A robot's wrist hangs between two cheeks, with its gear on one side. On the other it needs a hollow journal, which is your part; 300 a year.

Measure from the cheek's outer face, inward. The cheek is 7 mm thick, with an Ø38 bore and four M2.5 threads on Ø44 at 45°. The wrist's face begins at 9 mm. Its ball bearing, 30 × 37 × 4, lies from 9 to 13 mm; the outer ring slides in the wrist, so the inner one must stay put on your part. Behind it the wrist is open.

Two motor leads, Ø4.5 and Ø4, turn with the wrist inside the journal, in a rubber bush for a 25 mm bore. They also cross outside, leaving 6.5 mm above the cheek where they pass over the threads. The thicker one comes in lower: it passes one thread 4.5 mm to the side, with only 4.5 mm under it. Wrist and load weigh 41 N, but with the bend axis upright their overhang can press 65 N sideways on the journal; allow double. It must survive -5 °C and come out again for service.

The bush fixes a 25 mm bore and the bearing a 30 mm journal, so the wall is 2.5 mm. With 130 N on it, aluminium is ample. I turn it from 6061-T6, with journal, pilot and bore in one chucking so that they run true to each other.

Between 20 and -5 °C the journal shrinks 11 × 10⁻⁶ × 25 × 30 = 0.008 mm more than the steel ring. An interference of 0.015 mm keeps it tight. An Ø32 shoulder sets the ring at 9 mm, and a groove behind it takes a snap ring. The wall there is still 2.1 mm.

The flange is Ø50 and 3 mm thick. With M2.5 heads it stands 5.5 mm high, under the leads that pass over them. Where the thicker lead comes in, it has 1.5 mm over the flange, but clears the head beside it by only about 0.3 mm. That is too little for a lead that moves, so this screw should have a button head: 1.4 mm high and Ø4.7, it leaves 0.9 mm. Two extra M2.5 threads in it let screws push the stub out. The outer mouth of the bore is chamfered by 2 mm.

The model, in CadQuery:

```python
"""Wrist stub. Z = 0 is the cheek's outer face and Z points outward, so depths into the cheek are negative."""

import cadquery as cq

LEAD = 0.5
SLIP = 0.03
STUB_GRIP = 0.015  # on an aluminium stub it stays tight down to -10 C, and a snap ring holds it against the shoulder
CLEAR = {2.5: 2.9, 3: 3.4, 4: 4.5, 5: 5.5, 6: 6.6, 8: 9}
THIN_BEARINGS = {"6808": (40, 52, 7), "6706": (30, 37, 4)}
STUB_THICK = 3
STUB_GROOVE = (0.4, 1.6)
STUB_LAND = 1.2
FOREARM_RIM = 42
FORK_FAR = 35
SMALL_STUB_FLANGE, SMALL_STUB_CIRCLE, SMALL_STUB_PILOT, SMALL_STUB_BORE = 50, 44, 38, 25
WRIST_FAR = 33


def section(points):
    """A half section (r, z), to revolve about Z."""
    return cq.Workplane("XZ").polyline(points).close()


deep, gap, screw = FOREARM_RIM - FORK_FAR, FORK_FAR - WRIST_FAR, 2.5
inside, outside, width = THIN_BEARINGS["6706"]

# The snap ring's groove: its diameter, and its wall at the bearing.
groove, wall = inside - 2 * STUB_GROOVE[0], -deep - gap - width

pilot, journal, bore = (SMALL_STUB_PILOT - SLIP) / 2, (inside + STUB_GRIP) / 2, SMALL_STUB_BORE / 2
shoulder = inside / 2 + (outside - inside) / 7
start, end = -deep - gap, wall - STUB_GROOVE[1] - STUB_LAND

stub_profile = [
    (bore + LEAD, end),
    (journal - LEAD, end),
    (journal, end + LEAD),
    (journal, start),
    (shoulder, start),
    (shoulder, -deep),
    (pilot - LEAD, -deep),
    (pilot, LEAD - deep),
    (pilot, 0),
    (SMALL_STUB_FLANGE / 2, 0),
    (SMALL_STUB_FLANGE / 2, STUB_THICK),
    (bore + 2, STUB_THICK),
    (bore, STUB_THICK - 2),
    (bore, end + LEAD),
]
groove_profile = [
    (groove / 2, wall - STUB_GROOVE[1]),
    (SMALL_STUB_PILOT / 2, wall - STUB_GROOVE[1]),
    (SMALL_STUB_PILOT / 2, wall),
    (groove / 2, wall),
]

part = section(stub_profile).revolve(360, (0, 0), (0, 1))
part = part.cut(section(groove_profile).revolve(360, (0, 0), (0, 1)))

stub_holes = (
    cq.Workplane("XY")
    .polarArray(SMALL_STUB_CIRCLE / 2, 45, 360, 4)
    .circle(CLEAR[screw] / 2)
    .extrude(STUB_THICK)
)
jacking_holes = (
    cq.Workplane("XY")
    .polarArray(SMALL_STUB_CIRCLE / 2, 90, 360, 2)
    .circle(screw / 2)
    .extrude(STUB_THICK)
)

result = part.cut(stub_holes).cut(jacking_holes)
```
